- Caps a lift's column, steadies the top of its lead screw and stops the carriage at the end of its travel.
- Datum: centre of the column's top face, which is 20 mm (x) by 100 mm (y).
- Column threads: M6 at y −35, 0 and 35.
- Lead screw axis at (−35, −20). A 608 bearing (8 x 22 x 7) goes on its 8 mm end. The 12 mm thread rises 1 mm above the column's top.
- A rubber bumper, 10 mm across, is glued underneath at (−42, 30). The carriage can strike it with 157 N.
- Nothing stands within 50 mm above the column or 20 mm beside it.
- Dry room air; 100 a year.

Bearing, bumper and column all meet in one flat plate, milled from aluminium 6061-T6 and anodised. It covers the column's whole top and runs out to x −47, the bumper's outer edge.

The bearing sets the thickness. Its seat is 7 mm deep from above, and 3 mm remain below as a lip: 10 mm. The lip is open to 19 mm, so it carries only the outer ring, and the 12 mm screw turns freely inside it. The seat is bored 0.01 mm under 22 mm for a light press.

The bumper's blow pushes the plate up and bends it at the line of its screws, 42 mm away: 157 x 42 / (80 x 10² / 6) = 5 MPa. Strength is therefore no concern. Plain 6.6 mm holes for the M6 screws let the fitter align the bearing with the lead screw before tightening.

The part in OpenSCAD (millimetres):

```openscad
// Column head. The centre of the column's top face is at (283, 55, 0) here; the plate rises from z = 0.

$fn = 96;

CLEAR_6 = 6.6;
PRESS = 0.01;
COLUMN = [283, 55];
COLUMN_SIZE = [20, 100];
COLUMN_SCREW_Y = [-35, 0, 35];
COLUMN_FACE = COLUMN[0] - COLUMN_SIZE[0] / 2;
COLUMN_FRONT = COLUMN[1] - COLUMN_SIZE[1] / 2;
COLUMN_SCREWS = [for (y = COLUMN_SCREW_Y) [COLUMN[0], COLUMN[1] + y]];
RAIL_SEAT = [1, 15.5];
RAIL_X = COLUMN_FACE + RAIL_SEAT[0];
RAIL_BLOCK = [61, 34, 28];  // profile rail, size 15
LEAD_SCREW = [248, 35];
HEAD_T = 10;
HEAD_BEARING = [8, 22, 7];
HEAD_LIP = 19;
UPRIGHT = [10, 40];
UPRIGHT_X = RAIL_X - RAIL_BLOCK[2] - UPRIGHT[0] / 2;

HEAD_X = UPRIGHT_X - UPRIGHT[0] / 2;
HEAD_SIZE = [COLUMN_FACE + COLUMN_SIZE[0] - HEAD_X, COLUMN_SIZE[1]];
CORNER_R = 2;
eps = 0.01;

module holes(places, d) {
    for (p = places)
        translate([p[0], p[1], -eps])
            cylinder(d = d, h = HEAD_T + 2 * eps);
}

module head() {
    difference() {
        linear_extrude(HEAD_T)
            translate([HEAD_X, COLUMN_FRONT])
                offset(r = CORNER_R) offset(delta = -CORNER_R)
                    square(HEAD_SIZE);
        holes(COLUMN_SCREWS, CLEAR_6);
        holes([LEAD_SCREW], HEAD_LIP);
        // bearing 608
        translate([LEAD_SCREW[0], LEAD_SCREW[1], HEAD_T - HEAD_BEARING[2]])
            cylinder(d = HEAD_BEARING[1] - PRESS, h = HEAD_BEARING[2] + eps);
    }
}

head();
```
